Housing for a small infrared camera at the end of a robot arm. It is wiped with disinfectant and has to come off for service with the camera's circuit board staying behind.

Measure outward along the lens axis from z = 0, the floor of a recess in the mount. The recess is 77.05 mm across and 1 mm deep, with four M3 threads on a 71 mm circle at 45°. Between them its rim is notched, 22 mm wide, down to 32.3 mm from the axis.

On the mount stands a circuit board 36 mm square. At the front a glued bezel, 52 mm across and 5 mm thick, ends flush at z = 53. Behind it lies a lamp board 44 mm across.

The camera's 4 mm lead leaves sideways at z = 30, on either of two opposite sides. Its grommet needs a 6 mm hole in a wall 4 mm thick; a closed grommet fills the other. One per robot, 100 a year.

The shell is a round cup open at both ends, so it is turned from aluminium and then milled.

The board's diagonal is 50.9 mm. A 56 mm bore clears its corners by 2.5 mm and lets the shell slide off over the electronics. With the 4 mm wall the grommets need, the outside is 64 mm. Two 6 mm holes face each other at z = 30.

At the front a 52.05 mm seat, 5 mm deep, takes the bezel against a lip. The lip's 48 mm opening clears the lamp board. The outer edge tapers over the last 6 mm.

The flange is 77 mm across and 2 mm thick, and drops into the mount's recess. It is cut away between the screws to match the mount's notches, leaving four lugs.

Two flats leave 2.2 mm of wall, and one has a shallow grip slot. The shell is tumbled to round its edges, then anodised black.

The part in OpenSCAD (millimetres):

```openscad
// Camera shell. Z = 0 lies 12 mm behind the floor of the mount's recess, and the camera looks toward -Z.

$fn = 96;
eps = 0.01;

BOND = 0.05;
MOUNT_T = 12;
CAMERA_D = 64;
CAMERA_WALL = 4;
CAMERA_END = -65;
CAMERA_FLANGE_D = 77;
CAMERA_FLANGE_T = 2;
CAMERA_PCD = 71;
BEZEL_D = 52;
BEZEL_T = 5;
CAMERA_LEAD_Z = -42;
CAMERA_SLOT_Z = -38;
CAMERA_FLAT = 30.2;
CAMERA_FLAT_Z = -22;
CAMERA_NOTCH = [22, 32.3];  // width and floor of the notches between the four lugs of mount and shell
EDGE = 0.3;  // chamfer of the bezel's seat and of the flange

module camera_notches() {
    for (a = [0 : 90 : 270])
        rotate(a)
            translate([CAMERA_NOTCH[1], -CAMERA_NOTCH[0] / 2])
                offset(r = 3.5) offset(delta = -3.5)
                    square([20, CAMERA_NOTCH[0]]);
}

module camera_shell_section() {
    r = CAMERA_D / 2;
    bore = r - CAMERA_WALL;
    seat = (BEZEL_D + BOND) / 2;
    back = -MOUNT_T - CAMERA_FLANGE_T;
    polygon([
        [seat, CAMERA_END + EDGE],
        [seat + EDGE, CAMERA_END],
        [r - 3, CAMERA_END],
        [r, CAMERA_END + 6],
        [r, back],
        [CAMERA_FLANGE_D / 2, back],
        [CAMERA_FLANGE_D / 2, -MOUNT_T - EDGE],
        [CAMERA_FLANGE_D / 2 - EDGE, -MOUNT_T],
        [bore, -MOUNT_T],
        [bore, CAMERA_END + BEZEL_T + 3],
        [seat - 2, CAMERA_END + BEZEL_T + 3],
        [seat - 2, CAMERA_END + BEZEL_T],
        [seat, CAMERA_END + BEZEL_T]
    ]);
}

module camera_shell_holes() {
    // screws
    for (a = [45 : 90 : 315])
        rotate(a)
            translate([CAMERA_PCD / 2, 0, -MOUNT_T - CAMERA_FLANGE_T - eps])
                cylinder(d = 3.4, h = CAMERA_FLANGE_T + 2 * eps);
    // leads
    for (side = [1, -1])
        translate([side * CAMERA_D / 2, 0, CAMERA_LEAD_Z])
            rotate([0, -side * 90, 0])
                translate([0, 0, -eps])
                    cylinder(d = 6, h = CAMERA_WALL + 0.5 + eps);
}

// A shallow grip slot in one of the shell's two flats.
module camera_slot() {
    translate([0, -(CAMERA_FLAT - 1), CAMERA_SLOT_Z])
        rotate([90, 0, 0])
            linear_extrude(2)
                hull()
                    for (side = [-1, 1])
                        translate([side * (12 - 5) / 2, 0])
                            circle(d = 5);
}

difference() {
    rotate_extrude($fn = 192) camera_shell_section();
    camera_shell_holes();
    // flats
    for (side = [-1, 1])
        translate([-CAMERA_D / 2, side * (CAMERA_FLAT + 2) - 2, CAMERA_FLAT_Z - CAMERA_D])
            cube([CAMERA_D, 4, CAMERA_D]);
    camera_slot();
    translate([0, 0, CAMERA_END])
        linear_extrude(-CAMERA_END) camera_notches();
}
```
